Screws don't hold in the soft foam of our drone's wing, yet the plate over each servo has to come off. Please design the anchor that one of its screws goes into.

Datum is the plate's inner face, z = 0, on the screw's axis. The foam is 7 mm thick there, with a 5.4 mm round hole through it, and a square pocket 8.2 mm wide opens on its inner side at z = 7. The anchor goes in from that inner side before the wing is closed and can't be reached later. The screw is a 2.2 × 6.5 mm thread-forming one and comes from outside through the 1.2 mm plate. A bad landing can pull on it with 15 N. Four are used in each aircraft: 40,000 a year.

The pull is outward, so the anchor should bear on the inner side of the foam and not rely on glue in a smooth hole alone. I give it a head 8 mm square and 1.2 mm thick, which lies on the foam at z = 7. Around the 5.4 mm hole that leaves about 40 mm² of contact, or 0.37 MPa at 15 N. That is too much for the foam alone: at a usual 30 kg/m³ it crushes near 0.2 MPa, so a dry head would start to sink in at about 8 N. The anchor must be glued under its head and all round its shank. The shank adds about 110 mm², and the mean stress falls to 0.10 MPa.

The square pocket keeps the head straight, but such soft foam resists turning with only about 0.01 N m, and forming the thread takes around 0.1 N m. So drive a screw into each anchor once and take it out again, with the head held in a jig, before the anchor is glued in.

The shank is 7 mm long and ends level with the plate, so tightening the screw clamps plastic to plastic and doesn't crush foam. It tapers from 5.2 to about 5 mm, which is draft and lead-in at once.

A 1.8 mm hole runs right through. The screw enters 5.3 mm and has about 1.6 mm of wall round it. Injection-moulded ABS takes thread-forming screws and glues well into the foam.

The model, in CadQuery:

```python
"""Cover dowel. Its square head lies on the inside of the foam; the servo cover is screwed against its end at z = 0."""

import cadquery as cq

DRAFT = 1
GLUE = 0.1
DOWEL_L = 7
DOWEL_HEAD = 8
DOWEL_T = 1.2
PILOT = 1.8
BOSS_D = 5

boss = (
    cq.Workplane("YX", origin=(0, 0, DOWEL_L))
    .circle(BOSS_D / 2 + GLUE)
    .extrude(DOWEL_L, taper=DRAFT)
)

dowel = (
    cq.Workplane("XY", origin=(0, 0, DOWEL_L))
    .rect(DOWEL_HEAD, DOWEL_HEAD)
    .extrude(DOWEL_T)
    .edges("|Z")
    .fillet(1)
    .union(boss)
    .faces(">Z")
    .workplane(origin=(0, 0, 0))
    .hole(PILOT)
)

result = dowel
```
